- Links the rod of a side-mounted air cylinder to the sliding deck that it pushes.
- Datum: the deck's top face. The cylinder's axis runs level, 49 mm above it.
- Rod end: a 20 mm shoulder, then 32 mm of M16 × 1.5 thread; a thin nut is 8 mm thick.
- Deck: aluminium, 15.9 mm thick, open to screws from below.
- Load: up to 1,178 N along the axis, both ways, several hundred times an hour.
- Rod and deck are guided separately and may be out of line by a few tenths.
- Room: the gripper's frame lies 36 mm to one side of the axis.
- 2,000 a year, two to a gripper.

The force acts 49 mm above the deck, so the lug is a short cantilever. At its foot it bends with 1,178 × 49 = 57,700 N mm. A bar 38.1 mm wide and 19.05 thick, less its two screw holes, which lie on the neutral line and cost little, has about 2,260 mm³ there, so the stress is 25.5 MPa. 6061-T6 carries that for a long life.

The thickness also suits the rod: 19 mm of lug and 8 mm of nut use 27 of the 32 mm of thread. The rod passes through a plain 17 mm hole, and the nut clamps the lug against the shoulder. The spare millimetre lets the rod settle in line before the nut is tightened.

Two M8 threads, 20 mm apart and 17 deep, take screws from under the deck. The lug is 70 mm tall, which leaves 12.5 mm above the hole. It is sawn from bar, milled, drilled, tumbled and anodised.

The part in build123d (millimetres):

```python
"""Drive lug."""

import math
from functools import cache
from typing import NamedTuple
from build123d import *

PITCH = {3: 0.5, 4: 0.7, 5: 0.8, 6: 1, 8: 1.25, 10: 1.5, 12: 1.75, 16: 2, 20: 2.5, 24: 3, 30: 3.5}
LEAD_IN = 0.8
PAD_CORNER = 20  # radius that the face mill leaves
SLOT_FLOAT = 1
DECK_TOP = -444
SHIFT_AT = (161, -56, -395)  # front face of a side cylinder
LUG = (38.1, 19.05, 70)
FLIP = Rot(180, 0, 0)
LEFT = Rot(-90, 0, 0)
HERE = Location()


def pair(frame, dx, dy):
    return [frame * Pos(s * dx / 2, s * dy / 2) for s in (1, -1)]


LUG_HOLES = pair(FLIP, 20, 0)
ON_FLOOR = (Align.CENTER, Align.CENTER, Align.MIN)


class Cut(NamedTuple):
    """A line of a piece's hole table. z of each place points out of the metal."""

    kind: str  # drill, blind, tap, ream, slot (along x), bore and seat (a fit with a lead-in) go down from the place; face (round) and pad (square) clear what stands above it
    name: str
    places: list
    d: float
    depth: float
    cored: float = 0  # opening that the casting already has in the middle of the floor
    pitch: float = 0  # if not coarse


def tap_drill(cut):
    """Diameter and depth of the hole under a thread."""
    pitch = cut.pitch or PITCH[cut.d]
    return round(cut.d - pitch + 0.01, 1), cut.depth + 2 * pitch


def cutter(cut):
    """What one feature takes away."""
    r = cut.d / 2
    if cut.kind == "pad":
        return block(cut.d, cut.d, 0, cut.depth, PAD_CORNER)
    if cut.kind == "slot":
        ends = [Edge.make_three_point_arc((s * SLOT_FLOAT, -s * r), (s * (SLOT_FLOAT + r), 0), (s * SLOT_FLOAT, s * r)) for s in (1, -1)]
        return Solid.extrude(Face(Wire([*ends, *[Edge.make_line(a @ 1, b @ 0) for a, b in (ends, ends[::-1])]])), (0, 0, -cut.depth))
    wall = [(r, 0), (r, cut.depth if cut.kind == "face" else -cut.depth)]
    if cut.kind == "seat":
        wall = [(r + LEAD_IN, 0), (r, -LEAD_IN), wall[1]]
    if cut.kind == "tap":
        core, deep = tap_drill(cut)
        wall += [(core / 2, -cut.depth), (core / 2, -deep)]
    point = r / math.tan(math.radians(59)) if cut.kind == "blind" else 0
    half = Wire.make_polygon([(x, 0, z) for x, z in [(0, 0), *wall, (0, wall[-1][1] - point)]])
    return Solid.revolve(Face(half), 360, Axis.Z)


def machine(cuts):
    """Takes the features of a hole table out of the part that is being built."""
    add([place * cutter(cut) for cut in cuts for place in cut.places], mode=Mode.SUBTRACT)


def outline(points, plane=Plane.XY, arcs=True):
    """A closed wire through (x, y) or (x, y, t): t rounds the corner from that far along both sides, by an arc or a softer blend."""
    spots = [plane.from_local_coords(p[:2]) for p in points]
    ends, edges = [], []
    for k, (spot, p) in enumerate(zip(spots, points)):
        back, on = spots[k - 1] - spot, spots[(k + 1) % len(spots)] - spot
        t = [min(p[2] if len(p) > 2 else 0, side.length * (1 if arcs else 0.49)) for side in (back, on)]
        a, b = spot + back.normalized() * t[0], spot + on.normalized() * t[1]
        ends.append((a, b))
        edges.append([] if not t[0] else [Edge.make_tangent_arc(a, -back, b) if arcs else Edge.make_bezier(a, spot, b)])
    return Wire([e for k, corner in enumerate(edges) for e in (Edge.make_line(ends[k - 1][1], ends[k][0]), *corner)])


def block(width, length, z0, z1, radius=0, place=HERE):
    rim = [(i * width / 2, j * length / 2, radius) for i, j in ((1, 1), (-1, 1), (-1, -1), (1, -1))]
    return place * Solid.extrude(Face(outline(rim, Plane.XY.offset(z0))), (0, 0, z1 - z0))


LUG_CUTS = [Cut("drill", "piston rod", [Pos(0, LUG[1] / 2, SHIFT_AT[2] - DECK_TOP) * LEFT], 17, LUG[1]), Cut("tap", "deck screws", LUG_HOLES, 8, 17)]


@cache
def make_drive_lug():
    with BuildPart() as lug:
        Box(*LUG, align=ON_FLOOR)
        machine(LUG_CUTS)
    return lug.part


result = make_drive_lug()
```
